- Upright spine of a sensor carriage; it joins the lower and upper plates and holds the clamp of a sliding sensor tube.
- Datum: lower plate's top face, on the centre line. The upper plate's underside is at 400 mm.
- Lugs on both plates lie against this part's rear face, with M5 screws at x = ±28, at heights 24 and 376 mm.
- Tube clamp: 4 mm level plate, mid-height 334 mm, with two 10 mm tabs at x = ±28.
- Tube: 20 mm outside, 2 mm wall, 56 mm ahead of the front face, also guided at the lower plate. It brings up to 200 N upward.
- Fixed guides pass on both sides beyond x = ±89.
- Sea water. Twelve needed yearly.

The mast only has to link flat lugs and a flat clamp, so I make it a flat 316 plate, 4 mm thick, laser cut. It is 76 mm wide, well inside the fixed guides, and 390 mm tall, which leaves 5 mm at each end for the lugs' welds.

The 200 N push runs down two side strips, each 19 mm wide. Where the clamp's tabs go through, 70 mm² is left, so the direct stress is about 3 MPa. The push also tips the clamp, with 200 × 58 = 11,600 N mm about the mast's middle plane. A thin plate is poor at that, but the tube is more than twenty times as stiff as the strips and is guided below, so it takes most of the moment.

The opening between the strips, 38 × 255 mm, saves 0.3 kg of moving mass. The tab slots are 4.5 mm high and are welded up with the clamp in place. Screws at the lugs keep the mast removable.

CAD program (build123d, mm):

```python
"""Mast. Lies flat: y is the height."""

from build123d import *

PLATE = 4  # most laser-cut plates
TAB_PLAY = 0.25  # between two cut edges
SHEET_PLAY = 0.3  # a groove round a plate, which may come so much thicker
SLOT_PLAY = SHEET_PLAY + 0.2  # a cut slot, across the plate that stands in it
CLEAR = {2.5: 2.9, 3: 3.4, 4: 4.5, 5: 5.5, 6: 6.6}  # clearance holes, ISO 273
CARRIAGE_Z = 196  # top of the lower plate
ROD_LONG = 400
UPPER_Z = CARRIAGE_Z + ROD_LONG  # underside of the upper plate
MAST_W = 76
MAST_SLOT_W = 38
MAST_SLOT_Z = (305, 560)
MAST_BOLT_X = 28
MAST_BOLT_Z = 24
STEM_CLAMP_Z = 528
STEM_TAB = 10


def both_sides(*points):
    """The points, and their mirror images about the y axis."""
    return [(side * x, y) for x, y in points for side in (1, -1)]


def outline(*corners):
    """A polygon through (x, y) or (x, y, corner radius)."""
    with BuildSketch() as flat:
        with BuildLine():
            Polyline(*[c[:2] for c in corners], close=True)
        make_face()
        for x, y, radius in (c for c in corners if len(c) > 2):
            fillet(flat.vertices().sort_by_distance((x, y, 0))[0], radius)
    return flat.sketch if flat.face().normal_at().Z > 0 else Sketch([-flat.face()])


def symmetric(*half):
    """An outline from its right half."""
    return outline(*half, *[(-c[0], *c[1:]) for c in reversed(half) if c[0]])


MAST_BOLTS = both_sides((MAST_BOLT_X, CARRIAGE_Z + MAST_BOLT_Z), (MAST_BOLT_X, UPPER_Z - MAST_BOLT_Z))

low, high = MAST_SLOT_Z
with BuildPart() as mast:
    with BuildSketch():
        add(symmetric((MAST_W / 2, CARRIAGE_Z + 5, 3), (MAST_W / 2, UPPER_Z - 5, 3)))
        add(symmetric((MAST_SLOT_W / 2, low, 12), (MAST_SLOT_W / 2, high, 12)), mode=Mode.SUBTRACT)
        with Locations(*MAST_BOLTS):
            Circle(CLEAR[5] / 2, mode=Mode.SUBTRACT)
        with Locations(*both_sides((MAST_BOLT_X, STEM_CLAMP_Z + PLATE / 2))):
            Rectangle(STEM_TAB + TAB_PLAY, PLATE + SLOT_PLAY, mode=Mode.SUBTRACT)
    extrude(amount=PLATE)

result = mast.part
```
